- Connects a main breaker's terminal to a cross link that lies further forward. Current: 200 A.
- Measured from the link's M6 bolt, the terminal's M8 bolt is 63 above.
- The tab's back seats on the terminal. Its front, at the other end, seats against the back of the link, 39 forward of the terminal's seat.
- The link is 20 wide, crosswise, and centred on its bolt. A 14 mm washer sits on it.
- The other line's link crosses behind, 20 wide, its front level with the terminal's seat. The M6 bolt, 24 long with its head and with a washer on its shank, must go in between the two from behind.
- The terminal's washer is 16 across.
- The next pole's conductor is 20 wide and centred 35 to the side; keep 8 of air.
- Two a board, 2,000 a year.

The tab has to step forward by 39 less its own thickness. In 20 x 5 copper flat, which carries 200 A at 2 A/mm², that is 34 mm. The step leaves the 24 mm bolt room to enter in front of the other link.

I use two bends of 50 degrees. The ramp then takes 28.5 of the 63 mm between bolts, and both ends keep flat seats: the lower one runs 13.7 past the link's bolt, beyond the link's edge at 10, and the upper one starts 13.8 short of the terminal's bolt, clear of its washer.

The inside radius is 5, one thickness, to keep the half-hard copper from cracking. The holes are 6.6 and 8.4; at the larger, 58 mm² remains, or 3.4 A/mm².

The flat is cut and cranked on a bender first, then drilled in a jig, so that errors of bending do not shift the holes.

The part in CadQuery (millimetres):

```python
"""Cranked tab."""

from math import radians, tan
import cadquery as cq

MAIN_Z = 728
MCCB_TERMINAL_PITCH = 144
BAR_WIDTH, BAR_THICK, BAR_BEND = 20, 5, 5
LINK_Z, CRANK = 593, 34
TAB_RAMP, TAB_KNEE = 50, 16
TAB_HOLE, TAB_HOLE_Z = 8.4, MAIN_Z - MCCB_TERMINAL_PITCH / 2  # lug hole for the breaker's M8 terminal
TAB_END_Z = TAB_HOLE_Z + BAR_WIDTH / 2
CLEAR = {3: 3.4, 5: 5.5, 6: 6.6}


def run(rise, angle):
    """Level length of a ramp."""
    return rise / tan(radians(angle))


def edge_at(y, z):
    """Selector for the bend edge through a point of the section."""
    return cq.selectors.NearestToPointSelector((0, y, z))


CRANKED_TAB_PATH = [(-BAR_WIDTH / 2, CRANK), (TAB_KNEE, CRANK), (TAB_KNEE + run(CRANK, TAB_RAMP), 0), (TAB_END_Z - LINK_Z, 0)]
start, knee, foot, end = CRANKED_TAB_PATH

# The upper face has its bends shifted along the strip by the mitre
mitre = BAR_THICK * tan(radians(TAB_RAMP / 2))
upper_knee = (knee[0] + mitre, knee[1] + BAR_THICK)
upper_foot = (foot[0] + mitre, foot[1] + BAR_THICK)
upper_start = (start[0], start[1] + BAR_THICK)
upper_end = (end[0], end[1] + BAR_THICK)

strap = (
    cq.Workplane("YZ")
    .polyline([start, knee, foot, end, upper_end, upper_foot, upper_knee, upper_start])
    .close()
    .extrude(BAR_WIDTH / 2, both=True)
    .edges(edge_at(*knee) + edge_at(*upper_foot))
    .fillet(BAR_BEND)
    .edges(edge_at(*upper_knee) + edge_at(*foot))
    .fillet(BAR_BEND + BAR_THICK)
)

result = (
    strap.copyWorkplane(cq.Workplane("XY", origin=(0, 0, CRANK + BAR_THICK)))
    .pushPoints([(0, 0)])
    .hole(CLEAR[6])
    .pushPoints([(0, TAB_HOLE_Z - LINK_Z)])
    .hole(TAB_HOLE)
)
```
